- Takes the drive from a gearbox up to a slipping clutch, and carries the arm that the clutch turns.
- Datum: gearbox floor, on the output axis.
- Bores in ABS: 6.2 mm from 0 to 2.4; 9.2 mm from 12.5 to 16.6.
- Driving pinion: nylon, 12 teeth, module 0.5, shifted +0.2, 15 mm from the axis, from 5.8 to 12.2 high. Ratio 4:1. A wheel below it, from 2.8 to 5.8, comes within 3.35 mm of the axis.
- Case wall at radius 13.2.
- The arm rests at 17.2 and turns on the shaft in a 7.2 mm bore up to 27.4. A clutch disc slides above it, up to 33.
- Clutch cup: square socket of 4.95 mm from 34 to 40, held by a 2.6 mm screw from above.
- Torque up to 0.14 N m; side pull of 30 N at height 33.
- Greased; 60,000 a year.

A steel shaft would need a knurl, a shoulder and a pressed-on wheel. The loads allow one moulding in acetal, which also runs in the ABS bores without bushes.

The side pull decides the shaft. At the shoulder, 17.2 up, it bends the 7 mm stub with 30 x 15.8 = 474 N mm. With the core hole that is about 15 MPa, well within acetal's strength.

The wheel has 48 teeth and is 4 mm thick, at 7.5 to 11.5, above the neighbouring wheel. That neighbour also limits the foot, which is about 6 mm across. The upper journal is 9 mm, and its end forms the shoulder for the arm.

Above the stub a 4.85 mm square carries the cup, and its corners stay inside the stub's outline, so that arm and disc slide on over it. It has a pilot hole for the screw.

A solid shaft would sink and warp. A 3.5 mm hole from below and a recess under the wheel keep the walls more even.

CAD program (build123d, mm):

```python
"""Output wheel. One piece with its shaft: two journals in the case, a stub for the arm and the clutch disc, and a square for the clutch cup.

The gearbox floor, from which the brief measures heights, is at z = 13 here.
"""

import math
from build123d import *

def tan(degrees):
    return math.tan(math.radians(degrees))


def polar(radius, degrees):
    return radius * math.cos(math.radians(degrees)), radius * math.sin(math.radians(degrees))


WALL = 2
THIN = 1.5  # wall of the inner mouldings
DRAFT = 1
FINE_DRAFT = 0.6  # ribs, bores and seats
LEAD = 0.3  # lead-in chamfers
PILOT_D = 2.15
NOTCH_H = 9.5
BASE_Z = NOTCH_H
FLOOR_Z = BASE_Z + WALL
MODULE, PRESSURE, SHIFT, BACKLASH = 0.5, 20, 0.2, 0.08
OUTPUT_TEETH = 48
HUB_Z = (15.4, 25.2)
OUTPUT_Z = (20.5, 24.5)
FOOT_D, JOURNAL_D, STUB_D, SQUARE, SHAFT_HOLLOW = 6, 9, 7, 4.85, 3.2
SHOULDER_Z, SQUARE_Z, SHAFT_TOP = 30.2, 46.5, 53
ARM_Z, ARM_TOP = 38, 40.4
ON_BASE = (Align.CENTER, Align.CENTER, Align.MIN)
CUT = Mode.SUBTRACT


def post(d, z0, z1, at=((0, 0),), mode=Mode.ADD, draft=DRAFT):
    """A round boss or hole, d across at z0, that narrows by its draft toward z1."""
    high = abs(z1 - z0)
    with Locations(*[Location((x, y, z0), (0 if z1 > z0 else 180, 0, 0)) for x, y in at]):
        if draft:
            Cone(d / 2, d / 2 - high * tan(draft), high, align=ON_BASE, mode=mode)
        else:
            Cylinder(d / 2, high, align=ON_BASE, mode=mode)


def peg(d, z0, z1, at=((0, 0),), draft=0):
    """A peg with a lead-in at its end z1."""
    neck = z1 - math.copysign(LEAD, z1 - z0)
    post(d, z0, neck, at, draft=draft)
    post(d - 2 * abs(neck - z0) * tan(draft), neck, z1, at, draft=45)


def bore(d, z0, z1, at=((0, 0),), draft=0):
    """A hole with a lead-in at its mouth z0."""
    post(d, z0, z1, at, CUT, draft)
    post(d + 2 * LEAD, z0, z0 + math.copysign(LEAD + 0.1, z1 - z0), at, CUT, 45)


def pilot(z0, z1, at=((0, 0),)):
    """The hole in which a screw forms its thread."""
    bore(PILOT_D, z0, z1, at, FINE_DRAFT)


def rise(outline, z0, z1, mode=Mode.ADD, draft=DRAFT):
    """A plan outline, true to size at z0, drawn up or down to z1 with draft."""
    for face in outline.faces():
        face = face.moved(Location((0, 0, z0)))
        extrude(face if (face.normal_at().Z > 0) == (z1 > z0) else -face, abs(z1 - z0), taper=draft, mode=mode)


def plan(x0, x1, y0, y1, radius=0):
    """A rectangle between these sides."""
    with BuildSketch() as outline:
        with Locations(((x0 + x1) / 2, (y0 + y1) / 2)):
            Rectangle(abs(x1 - x0), abs(y1 - y0))
        if radius:
            fillet(outline.vertices(), radius)
    return outline.sketch


def gear(teeth, tooth_at, shift=0):
    """An involute outline with one tooth at the angle tooth_at."""
    pitch = MODULE * teeth / 2
    base = pitch * math.cos(math.radians(PRESSURE))
    root, tip = pitch + (shift - 1.25) * MODULE, pitch + (shift + 1) * MODULE
    thick = MODULE * (math.pi / 2 + 2 * shift * tan(PRESSURE)) - BACKLASH / 2

    def involute(r):
        angle = math.acos(min(base / r, 1))
        return math.tan(angle) - angle

    def flank(r, at, side):
        return polar(r, at + side * math.degrees(thick / 2 / pitch + involute(pitch) - involute(r)))

    low, step = max(base, root), 360 / teeth
    with BuildSketch() as outline:
        with BuildLine():
            for at in (tooth_at + k * step for k in range(teeth)):
                for side in (-1, 1):
                    ThreePointArc(*[flank(r, at, side) for r in (low, (low + tip) / 2, tip)])
                    if low > root:
                        Line(flank(root, at, side), flank(low, at, side))
                Line(flank(tip, at, -1), flank(tip, at, 1))
                Line(flank(root, at, 1), flank(root, at + step, -1))
        make_face()
    return outline.sketch


def wheel_teeth(teeth):
    """A wheel turns a tooth toward +y, where its driving pinion stands."""
    return gear(teeth, 90, -SHIFT)


def square_plan(play=0):
    half = (SQUARE + play) / 2
    return plan(-half, half, -half, half, 0.5)


foot = FLOOR_Z + THIN
with BuildPart() as wheel:
    rise(wheel_teeth(OUTPUT_TEETH), *OUTPUT_Z, draft=0)
    post(MODULE * OUTPUT_TEETH - 4.5, OUTPUT_Z[0], OUTPUT_Z[0] + 1.8, mode=CUT, draft=5)
    peg(FOOT_D + 0.18, OUTPUT_Z[1], foot, draft=FINE_DRAFT)
    post(JOURNAL_D + 2.5, OUTPUT_Z[1], HUB_Z[1])
    peg(JOURNAL_D + 0.05, HUB_Z[1], SHOULDER_Z, draft=FINE_DRAFT)
    post(STUB_D, SHOULDER_Z, SQUARE_Z, draft=FINE_DRAFT)
    rise(square_plan(), SQUARE_Z, SHAFT_TOP, draft=FINE_DRAFT)
    post(SHAFT_HOLLOW + 0.3, foot, ARM_Z, mode=CUT, draft=FINE_DRAFT)
    pilot(SHAFT_TOP, ARM_TOP + 1)

result = wheel.part
```
